This part joins two live contact blades to a relay's armature and drives an indicator flag.
- Datum: its flat seat, midway between two 2 mm rivets 5 mm either side. Down is toward the contacts.
- The seat rests on a flat plastic shield, 1 mm thick, which reaches 12.5 mm below the rivets.
- Blades: 4.8 x 0.3 mm, 9.7 mm either side, backs 1.5 mm in front of the seat, with a 1.6 mm hole level with the rivets. Contacts are 17.7 mm below; 12.9 mm of blade must flex. Folded tails start 4.5 mm above.
- Each contact pushes forward with 0.4 N.
- Rivet heads are 4.8 x 0.7 mm and connected to the coil's iron. Blades carry 250 V AC; test voltage is 1,500 V.
- The flag pivots on 1.4 mm toes, 6.1 mm below and 0.8 mm in front. They point inward, tips 4.1 mm from the centre, and must snap in from the front.
- Cover ribs, 9 to 10.6 mm either side, pass 3.4 mm in front of the seat.
- 500,000 a year.

Both blades must sit at the same height and stay there, so the carrier is moulded round them in glass-filled PBT. Plastic runs through the 1.6 mm hole in each blade and locks it lengthwise.

The block is 28.4 mm wide and 3.7 mm thick. Its lower edge is 4.8 mm below the rivets, which leaves the 12.9 mm of free blade. Its upper edge stops 1 mm short of the folded tails.

The rivet heads sink into seats 0.7 mm deep. At least 1.2 mm of plastic remains between blades and rivets, both under the heads and beside the shanks.

Over the blades the front steps down to 3 mm, because the full thickness would hit the cover's ribs.

Two ears below the block take the flag. Its toes ride down their ramps, which spread each leg by 0.7 mm, and snap into 1.6 mm notches. The 0.2 mm of play keeps the flag from binding. The middle is cored from behind, which leaves a 1.6 mm wall.

CAD program (FreeCAD, mm):

```python
"""Carrier. x runs up, and z from the seat to the front; the datum between the rivets is at x = 32, y = 0, z = 0."""

import FreeCAD as App
import Part
from FreeCAD import Vector

SIDES = (1, -1)
ARM_T = 1.52
SHIELD_T = 1
CARRIER_X0, CARRIER_X1, CARRIER_W, CARRIER_T = 27.2, 35.5, 28.4, 3.7
CARRIER_Z = ARM_T + SHIELD_T
RIVET_X, RIVET_Y, RIVET_D, RIVET_HEAD_D, RIVET_HEAD_H = 32, 5, 2, 4.8, 0.7
RIVETS = [(RIVET_X, side * RIVET_Y) for side in SIDES]
RIVET_HOLE, RIVET_SEAT = RIVET_D + 0.1, RIVET_HEAD_D + 0.6
STEP_Y, STEP_W, STEP_H = RIVET_Y + RIVET_SEAT / 2 + 0.8, 4.1, 0.7
POLE_Y = 9.7
BLADE_W, BLADE_T, BLADE_Z = 4.8, 0.3, CARRIER_Z + 1.5
ANCHOR_D = 1.6  # the carrier is moulded through this hole
FLAG_PLAY = 0.2  # running fit of the flag's toes in their notches
PIVOT_X = 25.9
TOE_D = 1.4
TOE_Y = 4.1
EAR_L, EAR_H, EAR_Y0, EAR_Y1 = 3, 3, 3.3, 4.8

length = CARRIER_X1 - CARRIER_X0


def make_blade():
    """The underside of the part in the carrier is z = 0."""
    blade = Part.makeBox(length, BLADE_W, BLADE_T, Vector(CARRIER_X0, -BLADE_W / 2, 0))
    return blade.cut(Part.makeCylinder(ANCHOR_D / 2, BLADE_T + 2, Vector(RIVET_X, 0, -1)))


BLADES = [Vector(0, side * POLE_Y, BLADE_Z - CARRIER_Z) for side in SIDES]  # in the carrier

# The toes of the flag ride down the ramps of two ears and snap into notches, which the shield closes
profile = [(EAR_Y0, 0), (EAR_Y1, 0), (EAR_Y1, EAR_H - 1.1), (TOE_Y, EAR_H), (EAR_Y0, EAR_H), (EAR_Y0, 0)]
ear = Part.Face(Part.makePolygon([Vector(CARRIER_X0, y, z) for y, z in profile])).extrude(Vector(-EAR_L, 0, 0))
notch = TOE_D + FLAG_PLAY
ear = ear.cut(Part.makeBox(notch, CARRIER_W, notch, Vector(PIVOT_X - notch / 2, -CARRIER_W / 2, 0)))
ears = [ear, ear.mirror(Vector(0, 0, 0), Vector(0, 1, 0))]

carrier = Part.makeBox(length, CARRIER_W, CARRIER_T, Vector(CARRIER_X0, -CARRIER_W / 2, 0))
carrier = carrier.multiFuse(ears).removeSplitter()

# Shallow steps under the ribs of the cover, and the pad of the ejector
cuts = [
    Part.makeBox(length, STEP_W, STEP_H,
                 Vector(CARRIER_X0, side * (STEP_Y + STEP_W / 2) - STEP_W / 2, CARRIER_T - STEP_H))
    for side in SIDES
]
cuts.append(Part.makeCylinder(0.85, 0.15, Vector(CARRIER_X0 + 1.9, 0, CARRIER_T - 0.15)))
for x, y in RIVETS:
    cuts.append(Part.makeCylinder(RIVET_HOLE / 2, CARRIER_T + 2, Vector(x, y, -1)))
    cuts.append(Part.makeCylinder(RIVET_SEAT / 2, RIVET_HEAD_H, Vector(x, y, CARRIER_T - RIVET_HEAD_H)))
# Cored from behind
cuts.append(Part.makeBox(length - 3, 5, CARRIER_T - 1.6, Vector(CARRIER_X0 + 1.5, -2.5, 0)))
cuts += [make_blade().translated(position) for position in BLADES]
for tool in cuts:
    carrier = carrier.cut(tool)

result = carrier.removeSplitter()
Part.show(result)
```
